A customer's two round grip switches, 4 mm across and 22 long, need a home in the front channel of our housing. The channel is 14.8 mm wide, 4.7 deep and 35 high. Heights are from its lower end. Its floor has two round grooves of 4.6, at 3.8 either side of the middle, centred 1.1 in front of the floor. On the middle line are two holes, 2 across and 3 deep, at 20.2 and 30.2. Each side wall is undercut by 0.6, from the floor to 1.5 out, about height 22.8. Each switch comes in a holder 5.5 wide, which a screw jacks outward, so it needs something to push against. A turning scale above the channel also needs a fixed mark to be read by. The part must fit without tools and leave nothing proud of the housing. 1,000 a year, indoors.

Holding a jacked switch holder takes lips in front of it, and fitting without tools takes springy hooks. Both suit a moulding in PA6.

Each side has a window. Below height 14.7 it is 5.65 mm wide, so the 5.5 mm holder drops in. Above, lips 0.8 mm thick narrow it to 4.65 mm, and the holder slides up behind them. The room behind the lips is open at the back, where the channel's floor closes it. The mould therefore opens straight, without slides.

The lower windows have a back wall with two troughs of 4.1 mm for the switch bodies. The wall dips into the housing's grooves, which gives it thickness under the troughs.

Two 1.8 mm pegs locate the guide. A hook on each side rail springs in and catches 0.4 mm behind the wall. A raised triangle at the top, 0.3 mm high, is the mark for the scale; it stays inside the channel's depth.

CAD program (CadQuery, mm):

```python
"""Switch guide: x across, y up from its own lower end, which sits 0.2 above the channel's, z out from the channel's floor.

Only CHANNEL_Y and SWITCH_Y are measured from the housing's axis, with the front at minus.
"""

import math

import cadquery as cq

EDGE, LEAD = 0.3, 0.5  # broken edge, overlap of the back wall with the frame below the windows
DRAFT = 1
GLUE = 0.1  # here the clearance of the back wall in the housing's grooves, on the radius
CHANNEL_Y = -15.3
SWITCH_X, SWITCH_Y, SWITCH_D = 3.8, -16.4, 4.6  # grooves for 4 mm auto switches, whose holders go in the switch guide
HOLDER_W, HOLDER_H, HOLDER_T, HOLDER_GAP = 14.6, 34.2, 4.2, 0.2
WINDOW_LOW, WINDOW_STEP, WINDOW_RAMP, WINDOW_TOP = 2.3, 14.5, 0.8, 31.9
RIB_LOW, RIB_TOP, RAIL_LOW, RAIL_TOP = 1.9, 2.9, 0.7, 1.2
LEDGE_T = 0.8  # a switch holder, 5.5 wide, drops in below the step, slides up behind the lips and is jacked against them
TROUGH_D, TROUGH_Z = 4.1, 1.9  # for the body of a 4 mm auto switch, 22 long
BACK_T, BACK_TOP, NOTCH_D, NOTCH_DEEP = 0.8, 13.3, 3, 1
POINTER_W, POINTER_H, POINTER_T, POINTER_Y = 1.7, 2.9, 0.3, 31
PEG_Y = (20, 30)
PEG_D = 1.8
PEG_L = 2.5
HOOK_Y, HOOK_L, HOOK_H, HOOK_BARB = (BACK_TOP + WINDOW_TOP) / 2, 3, 1.3, 0.5


def front(y):
    """A face that looks toward -y; places on it are (x, z)."""
    return cq.Workplane("XZ", origin=(0, y, 0))


def holder_slots():
    """The room behind the lips of the upper windows."""
    inner, outer = RIB_LOW / 2, HOLDER_W / 2 - RAIL_LOW
    top = WINDOW_TOP + HOLDER_GAP
    return (
        cq.Workplane("XY")
        .pushPoints([(way * (inner + outer) / 2, (WINDOW_STEP + top) / 2) for way in (-1, 1)])
        .rect(outer - inner, top - WINDOW_STEP)
    )


edge, trough_z = HOLDER_W / 2, CHANNEL_Y - SWITCH_Y
notch = math.sqrt((NOTCH_D / 2) ** 2 - (NOTCH_D / 2 - NOTCH_DEEP) ** 2)  # half its width at the lower end
holder = (
    cq.Workplane("XY")
    .moveTo(notch, 0)
    .lineTo(edge, 0)
    .lineTo(edge, HOLDER_H)
    .lineTo(-edge, HOLDER_H)
    .lineTo(-edge, 0)
    .lineTo(-notch, 0)
    .threePointArc((0, NOTCH_DEEP), (notch, 0))
    .close()
    .extrude(HOLDER_T, taper=DRAFT / 2)
)

# the windows widen toward the top
outline = [
    (RIB_LOW / 2, WINDOW_LOW), (edge - RAIL_LOW, WINDOW_LOW), (edge - RAIL_LOW, WINDOW_STEP), (edge - RAIL_TOP, WINDOW_STEP + WINDOW_RAMP),
    (edge - RAIL_TOP, WINDOW_TOP), (RIB_TOP / 2, WINDOW_TOP), (RIB_TOP / 2, WINDOW_STEP + WINDOW_RAMP), (RIB_LOW / 2, WINDOW_STEP),
]
window = (
    cq.Workplane("XY", origin=(0, 0, HOLDER_T))
    .polyline(outline)
    .close()
    .offset2D(HOLDER_T * math.tan(math.radians(DRAFT / 2)), "intersection")
    .workplane(offset=-HOLDER_T)
    .polyline(outline)
    .close()
    .loft()
)
holder = holder.cut(window).cut(window.mirror("YZ"))
holder = holder.cut(holder_slots().extrude(HOLDER_T - LEDGE_T, taper=DRAFT / 2))

# the lower windows have a back wall, with troughs for the switches that lie in the housing's grooves
back = (
    cq.Workplane("XY", origin=(0, WINDOW_LOW - LEAD, 0))
    .box(HOLDER_W - RAIL_LOW, BACK_TOP - WINDOW_LOW + LEAD, BACK_T, centered=(True, False, False))
)
below = cq.Workplane("XY", origin=(0, 0, -SWITCH_D)).box(HOLDER_W, HOLDER_H, SWITCH_D, centered=(True, False, False))
bulges = (
    front(BACK_TOP)
    .pushPoints([(-SWITCH_X, trough_z), (SWITCH_X, trough_z)])
    .circle(SWITCH_D / 2 - GLUE)
    .extrude(BACK_TOP - NOTCH_DEEP)
    .intersect(below)
)
troughs = (
    front(BACK_TOP)
    .pushPoints([(-SWITCH_X, TROUGH_Z), (SWITCH_X, TROUGH_Z)])
    .circle(TROUGH_D / 2)
    .extrude(BACK_TOP - WINDOW_LOW)
)
holder = holder.union(back).union(bulges).cut(troughs)

# the pointer that the scale is read against
pointer = (
    cq.Workplane("XY", origin=(0, 0, HOLDER_T))
    .polyline([(-POINTER_W / 2, POINTER_Y), (POINTER_W / 2, POINTER_Y), (0, POINTER_Y + POINTER_H)])
    .close()
    .extrude(POINTER_T)
)
holder = holder.union(pointer)

# a hook on each rail, which springs in as the guide is pushed home over its two pegs
root = edge - RAIL_LOW / 2
hook = (
    front(HOOK_Y)
    .polyline([(root, 0), (edge, 0), (edge + HOOK_BARB, HOOK_H - EDGE), (edge + HOOK_BARB, HOOK_H), (root, HOOK_H)])
    .close()
    .extrude(HOOK_L / 2, both=True)
)
pegs = cq.Workplane("XY").pushPoints([(0, y) for y in PEG_Y]).circle(PEG_D / 2).extrude(-PEG_L)
holder = holder.union(hook).union(hook.mirror("YZ")).union(pegs)
holder = holder.faces("<Z").edges().chamfer(EDGE)

result = holder
```
